A small balance beam shares the cord's pull between the fingers of a prosthetic hand, and it needs a pivot on an acetal block 8.5 mm thick. From the block's back face, the beam's two plates, each 1.5 mm thick with a 4 mm hole, take up 8.8 to 15.2 mm. The eye of a 1 mm cord lies round the pivot midway between them, at 12 mm, and pulls with up to 280 N. If the beam's far end alone is loaded, the beam leans on a stop and puts up to 760 N on the pivot. The beam swings 40° and has to come off when its cords are changed. The block has a 4 mm hole right through for the part. The palm isn't sealed against water. Yearly number: 100.

The stud stands out of the block like a bracket, so it bends most at the block's face, and its seat presses hardest on the block near there. The cord's pull alone gives 280 N × 3.5 mm / 5.8 mm³ = 168 MPa on the 3.9 mm shank. That is below the yield of 303 stainless, which also stands water. The 760 N case gives about 460 MPa and would bend a stud of 303, so this one is of 17-4 PH stainless in condition H1025, which yields at 1000 MPa and stands water too.

The acetal is weaker still. The seat grips over 7.6 mm, and the load stands 7.9 mm from the seat's middle. Under the cord alone the pressure at the seat's edge is 280 N / (4 mm × 7.6 mm) × (1 + 6 × 7.9 / 7.6) = 67 MPa, about where acetal yields, and in the 760 N case it is 181 MPa. So the block's designer is asked to make it of aluminium 6061-T6, which yields at about 275 MPa, in the same sizes, and to have it greased where it slides. In that block the stud bears the 760 N.

It is turned in one piece, 17.2 mm long. The part inside the block is knurled to 4.08 mm and pressed in, and a short taper leads down to the shank before the face. The shank has 0.1 mm of play in the plates.

A groove 3.2 mm across starts at 15.3 mm, just outside the beam, and takes a standard spring clip. Once the clip is off, the beam lifts away. Beyond the groove 1.2 mm of metal backs the clip.

The model, in CadQuery:

```python
"""Beam stud, of 17-4 PH stainless in condition H1025, for a block of aluminium 6061-T6."""

import cadquery as cq

RUN = 0.1  # play of a running or bonded fit
GRIP = 0.08  # interference of the knurled seat in the block's hole
LEAD_IN = 0.3
SMALL_CLIP = (3.2, 7, 0.6)
BEAM_AT = (-4, -3.5, -45)
BEAM_T = 1.5
BEAM_GAP = 3.4
STUD_D = 4
STUD_END = 5.2
SLIDER = (27, 8.5, 21)
SLIDER_AT = (-2, -11.25, -40)


def turned(profile):
    """A solid of revolution about z from corners (r, z)."""
    return cq.Workplane("XZ").polyline(profile).close().revolve(360, (0, 0, 0), (0, 1, 0))


def clip_groove(clip, z):
    groove, outside, thick = clip
    return turned([(groove / 2, z), (outside / 2, z), (outside / 2, z + thick + 0.1), (groove / 2, z + thick + 0.1)])


SLIDER_BACK = SLIDER_AT[1] - SLIDER[1] / 2
AXLE_L = BEAM_GAP + 2 * BEAM_T
STUD_L = BEAM_AT[1] + STUD_END - SLIDER_BACK
STUD_GROOVE = BEAM_AT[1] + AXLE_L / 2 + 0.1 - SLIDER_BACK


def knurled_stud(d, length):
    """Half section of a stud whose seat in the slider is knurled."""
    seat, shank = (d + GRIP) / 2, (d - RUN) / 2
    return [(0, 0), (seat - LEAD_IN, 0), (seat, LEAD_IN), (seat, SLIDER[1] - 1), (shank, SLIDER[1]), (shank, length - LEAD_IN), (shank - LEAD_IN, length), (0, length)]


result = turned(knurled_stud(STUD_D, STUD_L)).cut(clip_groove(SMALL_CLIP, STUD_GROOVE))
```
